At the rear of a mower's electrical box, an upper cover and a lower plate butt together at a horizontal seam, and this piece behind them holds both; 300 a year. Measured from the middle of the seam, the box's floor lies 49 mm below and its side walls 290 mm to each side, all welded steel, and the cover runs flat for 153 mm above. Each sheet is held here by three removable M6 screws, at −258, 0 and 258 mm across and 13 mm from the seam. Rain runs down the outside, the electrics are reached from above with the cover off, and the load is only the sheets and their vibration.

Since the two sheets only butt, something must stand behind the seam to stop water and to take the screws. A flat strip does both: 580 mm wide to fit between the side walls, and 74 mm high.

It stands on the floor and ends 25 mm above the seam. Rain that gets through meets steel, and most of the opening behind the cover stays free for hands and tools.

The strip is 3 mm S235, laser-cut and welded to floor and sides. Tapping 3 mm would give an M6 screw only three threads, so six 8.7 mm holes take pressed-in clinch nuts. The upper holes lie 12 mm from the top edge, which leaves 7.6 mm of steel beside each nut. There are no folds, as the welded edges already stiffen it.

The model, in OpenSCAD:

```openscad
// Cross bar.

$fn = 96;

CLINCH_HOLE = 8.7;
FLOOR_Z = 222;
SEAM_Z = 271;
SCREW_X = [-258, 0, 258];
SCREW_Z = [SEAM_Z + 13, SEAM_Z - 13];
BOX_X = 290;
BAR_T = 3;
BAR_TOP = SEAM_Z + 25;

module bar() {
    translate([0, BAR_T, 0])
        rotate([90, 0, 0])
            linear_extrude(height = BAR_T)
                difference() {
                    translate([-BOX_X, FLOOR_Z - SEAM_Z])
                        square([2 * BOX_X, BAR_TOP - FLOOR_Z]);
                    for (x = SCREW_X, z = SCREW_Z)
                        translate([x, z - SEAM_Z])
                            circle(d = CLINCH_HOLE);
                }
}

bar();
```
